- The right forearm and hand of a greeting robot: a natural look, five rigid fingers, no grip. 60 a year.
- Datum: the elbow's centre, arm hanging. Fingertips should end 350 to 450 mm below it.
- The upper end turns round a fixed ball, 87 mm across, from straight to 45° forward. The gap must stay small and even.
- Inside, a metal frame carries the part: 60 mm wide over its side plates, 25 mm deep, from 54 to 84 mm below the centre. Above that, its side plates rise to the elbow through the part's mouth, and reach up to 21 mm behind the centre. Screw heads stand 2.2 mm proud of its sides. Two M4 threads face backward, 24 mm apart, 69 mm below.
- Load: 100 N sideways on the palm, 279 mm below the centre.
- It must be removable without opening the elbow.

Fingers, hollow arm and an inner socket in one body rule out simple moulds at 60 a year, so I print it in PA12 and paint it.

The mouth is 76 mm wide and begins about 25 mm below the ball's centre. At front and back its edge is then √(38² + 25.5²) = 45.8 mm from that centre, some 2 mm off the ball; the rim leans 3°, which makes the gap 1.6 to 3 mm at the sides. Since the joint turns about the same centre, the gap doesn't change with the angle.

The socket takes the frame with 0.3 mm play at each side and has grooves for the screw heads. Two M4 screws from behind pull the frame against a 4 mm back wall, which is 8 mm thick under their heads, through 8 mm access holes.

Walls are 2.5 mm. Above the wrist, the side load bends them to less than 2 MPa. The hollow stays open past the socket, so loose powder can come out at the mouth.

The model, in CadQuery:

```python
"""Right forearm, made as the left one and mirrored.

Heights count from the floor, x from the robot's middle; the front is -y. The elbow's centre ends up at (-230, 0, 994).
"""

import math
from functools import cache
from itertools import pairwise
import cadquery as cq

FOREARM = ((660, 5, 28, 202, -1, 28), (668, 11, 38, 202, 0, 28), (688, 14, 42, 203, 1, 28), (715, 17, 42, 205, 1, 28),
           (742, 21, 37, 210, 1, 26), (768, 24, 31, 215, 1, 20), (800, 27, 31, 217, 0, 12), (845, 31, 34, 220, 0, 5),
           (890, 37, 38, 223, 0), (935, 43, 43, 227, 0), (960, 44, 44, 228, 0), (976, 44, 44, 229, 0))
FINGERS = (((217, -27, 682), 11, (215, -30, 604), 7), ((207, -9, 680), 11, (200, -9, 599), 7),
           ((197, 10, 682), 10, (190, 10, 611), 7), ((187, 29, 700), 10, (182, 33, 636), 6),
           ((210, -14, 742), 20, (195, -94, 676), 8))
ARM_WALL = 2.5
PRINT_PLAY = 0.3  # a side, wherever a sintered piece takes another
RIM_R = 4
ELBOW_X = 230
ELBOW_Z = 994
FOREARM_TOP, FOREARM_LEAN, FOREARM_MOUTH = 968.5, 3, 76
YOKE_X = 18
BAR_T = 8
FORK_X = YOKE_X + BAR_T + 1
CHEEK_T = 3
FORK_W = 25
FORK_Z = (-84, -54)
FORK_SCREW_X = 12
CLEAR = {3: 3.4, 3.5: 4, 4: 4.5, 5: 5.5, 6: 6.6, 8: 9}


def slab(x, y, z):
    """A block between two values on each axis."""
    return cq.Workplane().box(x[1] - x[0], y[1] - y[0], z[1] - z[0], centered=False).translate((x[0], y[0], z[0]))


@cache
def course(rows):
    """The rows in full, the steps between them, and the bends of the fair curve through them."""
    rows = [(*row, 0)[:6] for row in rows]
    steps, bends = [math.dist(p, q) for p, q in pairwise(rows)], [[0] * 6 for _ in rows]
    for k in list(range(1, len(rows) - 1)) * 20:
        h, g = steps[k - 1], steps[k]
        bends[k] = [(6 * ((r - q) / g - (q - p) / h) - h * m - g * n) / (2 * (h + g))
                    for p, q, r, m, n in zip(*rows[k - 1:k + 2], bends[k - 1], bends[k + 1])]
    return rows, steps, bends


def row_at(rows, u):
    rows, steps, bends = course(rows)
    k = min(max(int(u), 0), len(steps) - 1)
    t, h = u - k, steps[k]
    return [p + (q - p) * t - h * h * t * (1 - t) * ((2 - t) * m + (1 + t) * n) / 6
            for p, q, m, n in zip(rows[k], rows[k + 1], bends[k], bends[k + 1])]


def spot(rows, u, turn):
    """A point of a skin and its outward normal; turn is the bearing from +x."""
    def point(u, turn):
        z, a, b, x, y, twist = row_at(rows, u)
        w = math.radians(twist)
        across, along = a * math.cos(math.radians(turn)), b * math.sin(math.radians(turn))
        return cq.Vector(x + across * math.cos(w) - along * math.sin(w), y + across * math.sin(w) + along * math.cos(w), z)
    here = point(u, turn)
    return here, (point(u, turn + 0.01) - here).cross(point(u + 0.001, turn) - here).normalized()


def rings(rows, inset, turns, start=0):
    """Sections of a skin, moved in by inset; the two end ones stay flat."""
    out = [[at - normal * inset for at, normal in (spot(rows, k / 2, turn) for turn in turns)] for k in range(2 * start, 2 * len(rows) - 1)]
    for k in (0, -1):
        z = sum(p.z for p in out[k]) / len(turns)
        out[k] = [cq.Vector(p.x, p.y, z) for p in out[k]]
    return out


def skin(rows, inset=0.0, count=36, first=50, start=0, strakes=3):
    """The solid inside a closed skin. Its faces meet at the bearing first; one that twists needs three."""
    wires, span = [], count // strakes
    for ring in rings(rows, inset, [first + 360 * k / count for k in range(count)], start):
        ring = ring * 2
        way = [(ring[k + 1] - ring[k - 1]) * (2 / 3) - (ring[k + 2] - ring[k - 2]) * (1 / 12) for k in range(count + 1)]
        wires.append(cq.Wire.assembleEdges([
            cq.Edge.makeSpline(ring[k:k + span + 1], tangents=[way[k], way[k + span]], parameters=list(range(span + 1)), scale=False)
            for k in range(0, count, span)]))
    return cq.Workplane(obj=cq.Solid.makeLoft(wires))


def finger(root, thick, tip, thin):
    length = math.dist(root, tip)
    taper = math.asin((thick - thin) / length)

    def on_arc(height, radius, angle):
        return radius * math.cos(angle), height + radius * math.sin(angle)

    part = (
        cq.Workplane("XZ")
        .moveTo(0, -thick)
        .threePointArc(on_arc(0, thick, (taper - math.pi / 2) / 2), on_arc(0, thick, taper))
        .lineTo(*on_arc(length, thin, taper))
        .threePointArc(on_arc(length, thin, (taper + math.pi / 2) / 2), (0, length + thin))
        .close()
        .revolve(360, (0, 0, 0), (0, 1, 0))
    )
    place = cq.Plane(origin=root, normal=cq.Vector(*tip) - cq.Vector(*root))
    return cq.Workplane(obj=part.val().moved(cq.Location(place)))


def make_left_forearm():
    top = cq.Workplane(cq.Plane(cq.Location((ELBOW_X, 0, FOREARM_TOP), (0, FOREARM_LEAN, 0))))
    fork, heads, deep = FORK_X + CHEEK_T + PRINT_PLAY, HEADS["ISO7380"][4], FORK_W / 2
    floor, brim = ELBOW_Z + FORK_Z[0], ELBOW_Z + FORK_Z[1] - 2
    seats = cq.Workplane("XZ", origin=(ELBOW_X, deep + 8, ELBOW_Z + sum(FORK_Z) / 2))
    screws = [(FORK_SCREW_X, 0), (-FORK_SCREW_X, 0)]

    room = (
        skin(FOREARM, ARM_WALL, start=2)
        .cut(top.workplane(offset=-ARM_WALL).box(200, 200, 50, centered=(True, True, False)))
        .cut(slab((ELBOW_X - 60, ELBOW_X + 60), (-deep - 4, deep + 4), (floor - 3, brim)))  # socket
        .cut(slab((ELBOW_X - 1.2, ELBOW_X + 1.2), (-60, 0), (floor, brim - 4)))
        .cut(seats.workplane(offset=8).pushPoints(screws).circle(6.5).extrude(-40))
    )

    arm = (
        skin(FOREARM)
        .cut(top.box(200, 200, 50, centered=(True, True, False)))
        .faces(">Z").edges().fillet(RIM_R)
    )
    for sizes in FINGERS:
        arm = arm.union(finger(*sizes))
    mouth = cq.Workplane(origin=(ELBOW_X - 0.5, 0, FOREARM_TOP + 5)).circle(FOREARM_MOUTH / 2).extrude(-11)
    return (
        arm.cut(room)
        .cut(mouth)
        .cut(slab((ELBOW_X - fork, ELBOW_X + fork), (-deep - 2 * PRINT_PLAY, deep), (floor, brim)))  # the fork is screwed against its back wall
        .cut(slab((ELBOW_X - fork - heads[1], ELBOW_X + fork + heads[1]), (-heads[0] / 2 - PRINT_PLAY, heads[0] / 2 + PRINT_PLAY), (floor + 2, brim)))
        .cut(seats.pushPoints(screws).circle(CLEAR[4] / 2).extrude(9))
        .cut(seats.pushPoints(screws).circle(8 / 2).extrude(-30))
    )


HEADS = {"ISO4762": {3: (5.5, 3), 4: (7, 4), 5: (8.5, 5), 6: (10, 6), 8: (13, 8)},
         "ISO7380": {3: (5.7, 1.65), 4: (7.6, 2.2), 6: (10.5, 3.3), 8: (14, 4.4)},
         "TAPPING": {2.2: (4.2, 1.8), 2.9: (5.5, 2.4), 3.5: (6.6, 2.9)}}

result = make_left_forearm().mirror("YZ")
```
